- This is the face on the end of a brake shoe that the spreading cam pushes against.
- Cam: its axis is 76 mm above the brake's centre. It has two round lobes of 8 mm radius, 19 mm wide, centred 8.5 mm either side of the axis. One lobe works each shoe, the upper on one side and the lower on the other.
- The face stands 9.1 mm from the brake's centreline when the linings touch.
- Shoe: a steel web, 4.76 mm thick, with a straight end edge from 61 to 92 mm above the brake's centre. The edge can be cut back to suit.
- Force: up to 12 kN at one lobe, with sliding as the cam turns.
- Dry, dusty and hot; no lubrication can be relied on.
- 1,200 a year, and one design must fit every shoe.

The lobe touches along a line, so hardness decides the material. On a 16 mm wide face the contact pressure is 0.418 x √(12,000 x 206,000 / (16 x 8)) = about 1,840 MPa. Mild steel would dent at a fraction of that. Plate sold at 450 HB withstands it without further heat treatment.

The pad is a laser-cut rectangle, 30 x 16 mm with R2 corners, and the cam runs on the plate's own rolled face. Its 30 mm height lies centred on the cam's axis, so the same piece takes the upper lobe on one shoe and the lower on the other.

At 6.35 mm thick, the pad is too small to keep the heat of the weld to the web from its running face. The plate softens above about 250 °C, and two unbroken 3 mm fillets would leave about 10 kJ in its 24 g, enough to heat it by some 700 °C. So it is welded in runs of 10 mm, each worth about 115 °C, with the running face clamped to a copper block, and cools until it is hand-warm before the next run. Steel this hard can crack beside a cold weld, but plate this thin needs no preheat if it is dry, at room temperature and welded with low-hydrogen wire. The running face of the first welded pads must still measure 400 HB before the rest are welded.

The model, in OpenSCAD:

```openscad
// Shoe tip. The hard pad that the cam bears on.

$fn = 96;

THICK = 6.35;
CAM_Y = 76;
CAM_T = 16;
CAM_LOBE = 8.5;
CAM_TURN = 7.5;
SHOE_TIP = CAM_T / 2 + CAM_LOBE * sin(CAM_TURN);
TIP_PAD = [30, 16];
TIP_R = 2;

// y and z; what is drawn here grows toward +x.
module station(x) {
    translate([x, 0, 0]) rotate([90, 0, 90]) children();
}

module centred(size, r, at = [0, 0]) {
    translate(at) offset(r = r) square(size - 2 * [r, r], center = true);
}

station(SHOE_TIP)
    linear_extrude(height = THICK)
        centred(TIP_PAD, TIP_R, [CAM_Y, 0]);
```
